At the tail of a drill feed a chain sprocket runs between two side supports, and this is the one that carries the depth encoder. The datum is the sprocket axis. The beam's end plate, to which this part is welded, lies 75 mm ahead and spans from 98 mm below to 87 mm above. The 32 mm drive shaft, held by the motor on the far side, reaches into this plate and must turn freely; the encoder reads a magnet on its end. The encoder has two M6 bolts, 40 mm above and below the axis, is sealed, and weighs 300 g. The sprocket's hub, 64 mm across, runs 0.5 mm from this plate. The chain sweeps a radius of 66 mm. Sixty a year, in dust and vibration.

The motor holds the shaft, so this plate carries only the encoder and has to keep it centred. Stiffness and threads matter more than strength. I use 15 mm S355: the M6 holes are tapped straight into it, and the encoder needs no nuts beside the running chain.

The hole on the axis is 36 mm, which clears the shaft by 2 mm all round. It is small enough for the encoder's body to cover, which keeps dust from outside off the magnet. On the chain side the sprocket's hub covers it too, but with a gap of 0.5 mm, so fine dust can still creep in to the magnet; the encoder itself is sealed.

The tail end is rounded to a 78 mm radius. That stands 12 mm beyond the chain and screens its side. From there the edges run straight to a 170 mm foot on the end plate, inside the plate's height so that there is room for a weld. The part is one flat laser-cut outline.

The model, in CadQuery:

```python
"""Encoder cheek. x runs forward and y up; the sprocket axis is at (-975, 18), and z = 0 is the face toward the chain."""

import math
import cadquery as cq

LUG = 15


def grid(xs, ys):
    return [(x, y) for x in xs for y in ys]


def both(size, centre=0):
    return centre - size, centre + size


BEAM_X = (-885, 4100)
CHAIN_Z = 18
CHAIN_X = (-975, 4187)
TAIL_CHEEK = [(BEAM_X[0] - LUG, -70), (BEAM_X[0] - LUG, 100), (CHAIN_X[0], CHAIN_Z, 78)]
FEED_SHAFT = 32
ENCODER_BOLTS = grid([0], both(40))


def tangent_point(corner, eye, side):
    """Where the line from a corner (x, y) touches an eye (x, y, radius); side is 1 or -1, counter-clockwise or clockwise."""
    x, y, r = eye
    dx, dy = corner[0] - x, corner[1] - y
    angle = math.atan2(dy, dx) + side * math.acos(r / math.hypot(dx, dy))
    return x + r * math.cos(angle), y + r * math.sin(angle)


bottom, top, eye = TAIL_CHEEK
thickness = LUG

plate = (
    cq.Workplane("XY")
    .moveTo(*bottom)
    .lineTo(*top)
    .lineTo(*tangent_point(top, eye, 1))
    .threePointArc((eye[0] - eye[2], eye[1]), tangent_point(bottom, eye, -1))
    .close()
    .extrude(thickness)
)

result = (
    plate.faces(">Z")
    .workplane(origin=(CHAIN_X[0], CHAIN_Z, 0))
    .hole(FEED_SHAFT + 4)
    .pushPoints(ENCODER_BOLTS)
    .hole(6)
)
```
